A toy rover carries a tubular guard rail along its right side. It is mostly for looks, but a child may lean on it with up to 50 N; it may bend, not break into sharp ends.

Datum: rear axle's middle at floor level; x right, y forward, z up, mm.
- Body flank at x 21.5, with two 3.2 holes, right through its 2.6 thick seats, at y 57.6, z 24.8 and y −3.2, z 25.3.
- A tongue on the flank: y 9 to 30.3, z 24 to 25.6, out to x 24.3.
- A hoop plugs in from above at x 24.8, y 57.6, z 30; its peg suits a 2.4 hole and is 2.8 long.
- Rear wheel: 30 across, inner face at x 28.3, less 0.25 of float.
- Front wheel: begins at y 64.5.
- One spare 3.2 socket, facing outward, for accessories.
- 60,000 a year.

A slim bar cannot carry 50 N without yielding, so the material has to forgive it. PP bends where ABS would crack, and it moulds well.

The main bar is 3.6 mm thick and runs in one plane at x 24.8, rising to about 50 mm and returning to the flank at both ends. The mould parts in that plane, with a slide from above for the hoop's socket. A groove 1.2 mm wide cores the bar from the hidden inboard side, which prevents sinks.

Two hexagonal pegs, 3.4 mm over their corners, crush into the 3.2 holes and hold by friction. A sill between them has a slot that clears the flank's tongue by 0.3 mm above and below. The rear foot ends at x 26.9, over 1 mm short of the wheel. At the front, a hub carries the hoop's socket in a collar, and the accessory socket sits in its own boss at y 41.

The part in build123d (millimetres):

```python
"""Right rail."""

from build123d import *

DRAFT = 1
SOCKET = 3.2  # most plug-in pieces take this hole
CRUSH = 0.1
PEG_L = 3.3
LEAD_IN = 0.3
HALF_W = 21.5
RAIL_X, RAIL_D, RAIL_BEND, RAIL_CORE = 24.8, 3.6, 2.1, 1.2
RAIL_PATH = [(37.6, 27.2), (30, 48.8), (-7.9, 46.6), (-12.7, 30.7), (-5.6, 25.3), (0.5, 25.3)]
RAIL_SLEEVE, RAIL_RING = (5.1, 16.8, 4.1), (4.6, 5.4, 4.4)
RAIL_BAR = (-9.4, 32.8, 40.9, 2.3)
SILL, SILL_X, SILL_SLOT = (-0.5, 39, 22, 28.4), (HALF_W + 0.15, 25.8), (8, 31.3, 23.7, 25.9)
HOOP_Y, HUB_Z, HOOP_Z = 57.6, 24.8, 30
RAIL_HUB = [(9.2, 27.6), (5.4, 31.8)]  # diameter and end of hub and stub
RAIL_NUT, RAIL_BORE = (3.9, 28.9), (2, 8)
RAIL_SOCKET = (41, 26.5, 5.6, 27.8)
RAIL_LINK_D, RAIL_LINK_CORE, RAIL_COLLAR_D = 4.8, (48.5, 25.5, 7.5), 5.3
RAIL_PEGS = [(HOOP_Y, HUB_Z), (-3.2, 25.3)]
RAIL_PEG_X = 18.9
HOOP_SOCKET = 2.4
HOOP_PEG_L = 2.8


def level(z):
    """Level plane: x and y."""
    return Plane.XY.offset(z)


def side(x):
    """Plane along the rover: y and z, its normal to the right."""
    return Plane.YZ.offset(x)


def outline(plane, points, radius=0):
    clockwise = sum(a[0] * b[1] - a[1] * b[0] for a, b in zip(points, [*points[1:], points[0]])) < 0
    with BuildSketch(plane) as sketch:
        Polygon(*(points[::-1] if clockwise else points), align=None)
        if radius:
            fillet(sketch.vertices(), radius)
    return sketch.sketch


def slab(plane, u0, u1, v0, v1, radius=0):
    return outline(plane, [(u0, v0), (u1, v0), (u1, v1), (u0, v1)], radius)


def patch(plane, u, v, width, height, radius=0):
    return slab(plane, u - width / 2, u + width / 2, v - height / 2, v + height / 2, radius)


def discs(plane, centres, diameter):
    with BuildSketch(plane) as sketch:
        with Locations(*centres):
            Circle(diameter / 2)
    return sketch.sketch


def disc(plane, u, v, diameter):
    return discs(plane, [(u, v)], diameter)


def band(plane, points, width, bend):
    with BuildSketch(plane) as sketch:
        with BuildLine():
            FilletPolyline(*points, radius=bend)
        trace(line_width=width)
    return sketch.sketch


def tube(plane, points, diameter, bend=0):
    """A round bar along a path in a plane."""
    with BuildPart() as bar:
        with BuildLine(plane) as path:
            FilletPolyline(*points, radius=bend) if bend else Polyline(*points)
        start, second = (plane.from_local_coords(p) for p in points[:2])
        sweep(disc(Plane(start, x_dir=plane.z_dir, z_dir=second - start), 0, 0, diameter), path.wire())
    return bar.part


def peg(at, way, length=PEG_L, socket=SOCKET):
    """A plug-in peg with its lead-in: a hexagon whose corners crush in the round socket. Its root reaches into the piece."""
    r = socket / 2
    with BuildPart() as pin:
        with BuildSketch(level(-0.4)):
            RegularPolygon(r + CRUSH, 6)
        extrude(amount=length + 0.4)
        nose = [(0, -0.4), (r + LEAD_IN, -0.4), (r + LEAD_IN, length - 2 * LEAD_IN), (r - LEAD_IN, length), (0, length)]
        revolve(outline(Plane.XZ, nose), Axis.Z, mode=Mode.INTERSECT)
    return Plane(at, z_dir=way).location * pin.part


def rail_cores(width, past=0.3):
    """Grooves that core the rail's bars from the inboard side."""
    between = lambda a, b, t: tuple(u + t * (v - u) for u, v in zip(a, b))
    groove = [between(*RAIL_PATH[:2], 0.15), *RAIL_PATH[1:4], between(*RAIL_PATH[3:5], 0.7)]
    with BuildPart() as cores:
        extrude(band(side(RAIL_X + past), groove, width, RAIL_BEND), 2.6, dir=(-1, 0, 0))
        extrude(patch(side(RAIL_X + past), *RAIL_LINK_CORE, width), -2.9)
    return cores.part


(hub_d, hub_end), (stub_d, stub_end) = RAIL_HUB
socket_y, socket_z, socket_d, socket_end = RAIL_SOCKET
(y1, z1), (y2, z2) = RAIL_PATH[1:3]
on_top = lambda y: (y, z1 + (z2 - z1) * (y - y1) / (y2 - y1))
middle, inner = side(RAIL_X), SILL_X[0]
with BuildPart() as rail:
    add(tube(middle, RAIL_PATH, RAIL_D, RAIL_BEND))
    for *ends, diameter in (RAIL_SLEEVE, RAIL_RING):
        add(tube(middle, [on_top(y) for y in ends], diameter))
    add(tube(middle, [(y, RAIL_BAR[2]) for y in RAIL_BAR[:2]], RAIL_BAR[3]))
    add(tube(middle, [(HOOP_Y, HUB_Z), (socket_y, socket_z - 0.4)], RAIL_LINK_D))
    extrude(slab(middle, *SILL, 1), inner - RAIL_X, taper=DRAFT)
    extrude(slab(middle, *SILL, 1), SILL_X[1] - RAIL_X, taper=30)
    # front hub with its nut and stub, accessory socket, and rear foot
    for (y, z), diameter, end in (((HOOP_Y, HUB_Z), hub_d, hub_end), ((socket_y, socket_z), socket_d, socket_end), (RAIL_PEGS[1], 5, RAIL_X + 2.1)):
        extrude(disc(middle, y, z, diameter), end - RAIL_X, taper=3 * DRAFT)
        extrude(disc(middle, y, z, diameter), inner - RAIL_X, taper=DRAFT)
    with BuildSketch(side(hub_end)):
        with Locations((HOOP_Y, HUB_Z)):
            RegularPolygon(RAIL_NUT[0], 6, rotation=30)
    extrude(amount=RAIL_NUT[1] - hub_end)
    extrude(disc(side(RAIL_NUT[1]), HOOP_Y, HUB_Z, stub_d), stub_end - RAIL_NUT[1], taper=2 * DRAFT)
    extrude(disc(level(HOOP_Z), RAIL_X, HOOP_Y, RAIL_COLLAR_D), -3)
    for y, z in RAIL_PEGS:
        add(peg((inner, y, z), (-1, 0, 0), inner - RAIL_PEG_X))
    extrude(disc(side(stub_end), HOOP_Y, HUB_Z, RAIL_BORE[0]), -RAIL_BORE[1], taper=DRAFT, mode=Mode.SUBTRACT)
    extrude(disc(side(socket_end), socket_y, socket_z, SOCKET), -4.6, mode=Mode.SUBTRACT)
    extrude(patch(side(socket_end), socket_y, socket_z, socket_d + 1, 0.9), -0.5, mode=Mode.SUBTRACT)
    extrude(disc(level(HOOP_Z), RAIL_X, HOOP_Y, HOOP_SOCKET), -HOOP_PEG_L - 0.2, mode=Mode.SUBTRACT)
    extrude(slab(middle, *SILL_SLOT), 4, both=True, taper=-DRAFT, mode=Mode.SUBTRACT)
    add(rail_cores(RAIL_CORE), mode=Mode.SUBTRACT)

result = rail.part
```
